We need the fixed end for a hand-cranked lead screw, used on three slides per machine, so 75 a year.

The block holds a pair of angular contact bearings, each 8 x 19 x 6, side by side. Take the screw's axis and the block's outer face as datum. Behind the bearings the screw has an 11 mm collar, then runs on at 10 mm. A steel retainer plate holds the outer rings from outside, with two M3 screws 13 either side of the axis. The plate is wider than the trench, and the bed's end is flush with your outer face.

The block sits in a trench 35 wide, its floor 14 below the axis. M3 threads in the floor are 18 and 34 in, 13 either side. A carriage passes 13 above the axis. A 22 mm rubber stop is bonded to the inner face, 40 in.

Someone winding hard into the far stop can push the screw outward, toward the handwheel, with about 1,000 N.

The bearing bore must be square to the outer face and at the right height over the seat, so I mill the outline and bore the seat in one set-up, in 6061 aluminium.

The block is 34 wide in the 35 mm trench, and its top is 12 above the axis, 1 mm under the carriage. The 40 mm length covers both rows of screws and ends at the rubber stop.

The 19 mm seat is 11.2 deep for 12 mm of bearings. The pair therefore stands 0.8 proud, and the retainer presses on the outer rings before it can touch the block or the bed. A 15 mm bore continues behind: it leaves a 2 mm shoulder for the outer ring and clears the collar.

Four M3 screws go down through counterbores. At about 2,000 N each and a friction of 0.15 they hold 1,200 N against the 1,000 N push.

CAD program (build123d, mm):

```python
"""Thrust block."""

import math
from build123d import *

TRENCH_Z = -14
END_W = 34
END_TOP = 12
END_SINK = 6
THRUST_L = 40
END_SCREW_Y, THRUST_SCREW_X = 13, (18, 34)
THRUST_BEARING = (8, 19, 6)
NIP = 0.8  # the thrust pair stands proud of its block and of the bed's end, so that the retainer clamps it
THRUST_SCREWS = [(x, y) for x in THRUST_SCREW_X for y in (-END_SCREW_Y, END_SCREW_Y)]
PITCH = {3: 0.5, 4: 0.7, 5: 0.8, 6: 1, 8: 1.25}
CLEAR = {3: 3.4, 4: 4.5, 5: 5.5, 6: 6.6, 8: 9}
COUNTERBORE = {3: 6, 4: 8, 5: 10, 6: 11}
LEAD_IN = 0.5
RIGHT = (1, 0, 0)
UP = (0, 0, 1)
DOWN = (0, 0, -1)
BOTH = (-1, 1)
STANDING = (Align.CENTER, Align.CENTER, Align.MIN)


def span(size, middle=0):
    return (middle - size / 2, middle + size / 2)


def level(points, z):
    return [(x, y, z) for x, y in points]


def seats(points, way=UP, frame=Location()):
    """A place at each point, with its z along way."""
    return [frame * Plane(origin=p, z_dir=way).location for p in points]


def block(x, y, z, mode=Mode.ADD):
    with Locations((min(x), min(y), min(z))):
        Box(abs(x[1] - x[0]), abs(y[1] - y[0]), abs(z[1] - z[0]), align=Align.MIN, mode=mode)


def boss(d, length, way=UP, points=((0, 0, 0),), mode=Mode.ADD):
    with Locations(*seats(points, way)):
        Cylinder(d / 2, length, align=STANDING, mode=mode)


def drill(d, depth, way=UP, points=((0, 0, 0),)):
    boss(d, depth, way, points, Mode.SUBTRACT)


def blind(d, depth, way, points):
    """A drilled hole that ends in the drill's point."""
    drill(d, depth, way, points)
    with Locations(*[p * Pos(0, 0, depth) for p in seats(points, way)]):
        Cone(d / 2, 0, d / 2 * math.tan(math.radians(20)), align=STANDING, mode=Mode.SUBTRACT)


def tap(m, depth, way, points):
    """A blind thread, drilled three pitches deeper."""
    drill(m, depth, way, points)
    blind(m - PITCH[m], depth + 3 * PITCH[m], way, points)


def counterbore(m, sink, depth, way, points):
    drill(CLEAR[m], depth, way, points)
    drill(COUNTERBORE[m], sink, way, points)


def lead_in(d, way, points):
    with Locations(*seats(points, way)):
        Cone(d / 2 + LEAD_IN, d / 2, LEAD_IN, align=STANDING, mode=Mode.SUBTRACT)


_, seat, width = THRUST_BEARING
with BuildPart() as thrust:
    block((0, THRUST_L), span(END_W), (TRENCH_Z, END_TOP))
    drill(seat - 4, THRUST_L, RIGHT)
    drill(seat, 2 * width - NIP, RIGHT)  # H7
    lead_in(seat, RIGHT, [(0, 0, 0)])
    tap(3, 7, RIGHT, [(0, s * END_SCREW_Y, 0) for s in BOTH])
    counterbore(3, END_SINK, END_TOP - TRENCH_Z, DOWN, level(THRUST_SCREWS, END_TOP))

result = thrust.part
```
